Join a travelling wheel to its axle on a robot that runs on module frames in rain and dust. Distances are from the wheel's outer face. The wheel's web lies at 20 to 26 mm, with a 28 mm bore and six M4 threads on a 46 mm circle. The axle is 15 mm across. At two of the four wheels it is made of two shafts that meet at 50 mm and must be coupled there; they have 5 mm cross holes at 41 and 59 mm. Up to 11.2 N m comes in through one shaft, half of it for this wheel and half for the other shaft. The wheel carries 100 N, or 300 N in a jolt. All four positions take the same part, 2,000 a year.

One part can be hub and shaft coupling at once if it is long enough, so I run it from 18 to 68 mm, with a straight 15 mm bore that keeps both shafts in line. It is turned from 6061 bar, then drilled for screws and pins.

Spring pins of 5 mm at 41 and 59 mm each hold one shaft. At 11.2 N m each of a pin's two shear planes carries 11.2 / 0.015 = 747 N, which is little for such a pin. They leave no play, as a key with a set screw might after many reversals.

The first 8 mm fits the web's bore and centres the wheel. A flange of 58 mm, 4 mm thick, bears on the web's inner side and takes the six M4 screws. Behind it the barrel stays at 28 mm, so 6.5 mm of wall surrounds each pin.

CAD program (CadQuery, mm):

```python
"""Wheel hub."""

import cadquery as cq

CLEAR = {3: 3.4, 4: 4.5, 5: 5.5, 6: 6.6}
PIN_D = 5
EDGE = 0.5
SHAFT_D = 15
RIM_WEB = (20, 26)
HUB_D, HUB_Z, HUB_FLANGE_D, HUB_FLANGE_T, HUB_PCD, HUB_SCREWS = 28, (18, 68), 58, 4, 46, 6
HUB_PINS = (41, 59)

(low, high), face = HUB_Z, RIM_WEB[1]
top = face + HUB_FLANGE_T
bore_r, hub_r, flange_r = SHAFT_D / 2, HUB_D / 2, HUB_FLANGE_D / 2
spigot_r = hub_r - 0.02

# Half section as (radius, z), turned about the z axis
body = (
    cq.Workplane("XZ")
    .moveTo(bore_r + EDGE, low)
    .lineTo(spigot_r - EDGE, low)
    .lineTo(spigot_r, low + EDGE)
    .lineTo(spigot_r, face)
    .lineTo(flange_r - EDGE, face)
    .lineTo(flange_r, face + EDGE)
    .lineTo(flange_r, top - EDGE)
    .lineTo(flange_r - EDGE, top)
    .lineTo(hub_r + 1, top)
    .tangentArcPoint((hub_r, top + 1), relative=False)
    .lineTo(hub_r, high - 1)
    .lineTo(hub_r - 1, high)
    .lineTo(bore_r + EDGE, high)
    .lineTo(bore_r, high - EDGE)
    .lineTo(bore_r, low + EDGE)
    .close()
    .revolve(360, (0, 0, 0), (0, 1, 0))
)

screws = (
    cq.Workplane("XY", origin=(0, 0, face))
    .polarArray(HUB_PCD / 2, 30, 360, HUB_SCREWS)
    .circle(CLEAR[4] / 2)
    .extrude(HUB_FLANGE_T, both=True)
)
pins = (
    cq.Workplane("YZ")
    .pushPoints([(0, z) for z in HUB_PINS])
    .circle(PIN_D / 2)
    .extrude(HUB_D, both=True)
)

result = body.cut(screws).cut(pins)
```
